Each end of a welded platform base, 660 mm wide outside, is closed by this member, which meets the side members of 60 x 40 mm box section at the corners and two more of the same section 200 mm either side of its middle. It carries two ball units 100 mm either side of the middle, each with a 45 mm cup 23 mm deep and a 55 mm flange, and may pass 6 kN to two supports 330 mm from the middle. Clamps with 20 mm tips press on its outer face 260 mm from the middle and may stand 50 mm to either side of that; 800 a year.

The outer face must be sound steel out to 260 + 50 + 10 = 320 mm from the middle, because a clamp can land there. A tube butted between the side members would offer their open ends at that point. So the ends are mitred at 45 degrees, and the outer face runs the full 660 mm.

I use the side members' own section, 60 x 40 x 4 in S355, so the mitres match and the top is flush. Each ball unit drops into a 45.2 mm seat milled through the upper wall only and hangs by its flange, with 13 mm left under its cup.

The seat is the weakest section: about 3,400 mm³ remain. With 3 kN at each ball, 230 mm from a support, the moment is 0.69 kN m and the stress 203 MPa. The seats are milled before welding.

The part in FreeCAD (millimetres):

```python
"""End tube."""

from math import radians, tan
import FreeCAD as App
import Part
from FreeCAD import Vector

BALL_SEAT = 45.2
BASE_BOX = (60, 40, 4, 6)
BASE_W = 660
END_BALLS = (-100, 100)


def rounded_bar(length, w, h, r):
    """A centred bar along x, its long edges rounded."""
    bar = Part.makeBox(length, w, h, Vector(-length / 2, -w / 2, -h / 2))
    long_edges = [e for e in bar.Edges if abs(e.tangentAt(e.FirstParameter).x) > 0.99]
    return bar.makeFillet(r, long_edges)


def box_tube(section, length, holes, d, depth):
    """A box section along x, with holes from above at these x."""
    w, h, wall, r = section
    outer = rounded_bar(length, w, h, r)
    inner = rounded_bar(length, w - 2 * wall, h - 2 * wall, r - wall)
    seats = [Part.makeCylinder(d / 2, depth, Vector(x, 0, h / 2 - depth)) for x in holes]
    return outer.cut(inner).cut(seats)


BASE_OUTER_Y = (BASE_W - BASE_BOX[0]) / 2
length, balls, mitre = 2 * BASE_OUTER_Y, END_BALLS, 45  # length along the axis, seats, mitre

# The mitred outline, seen from above, wider than the tube in y
w, h = BASE_BOX[:2]
run = w * tan(radians(mitre))
points = [
    Vector(-length / 2 + run, -w, -h),
    Vector(length / 2 - run, -w, -h),
    Vector(length / 2 + run, w, -h),
    Vector(-length / 2 - run, w, -h),
]
outline = Part.Face(Part.makePolygon(points + points[:1])).extrude(Vector(0, 0, 2 * h))

result = box_tube(BASE_BOX, length + 2 * w, balls, BALL_SEAT, 2 * BASE_BOX[2]).common(outline)
Part.show(result)
```
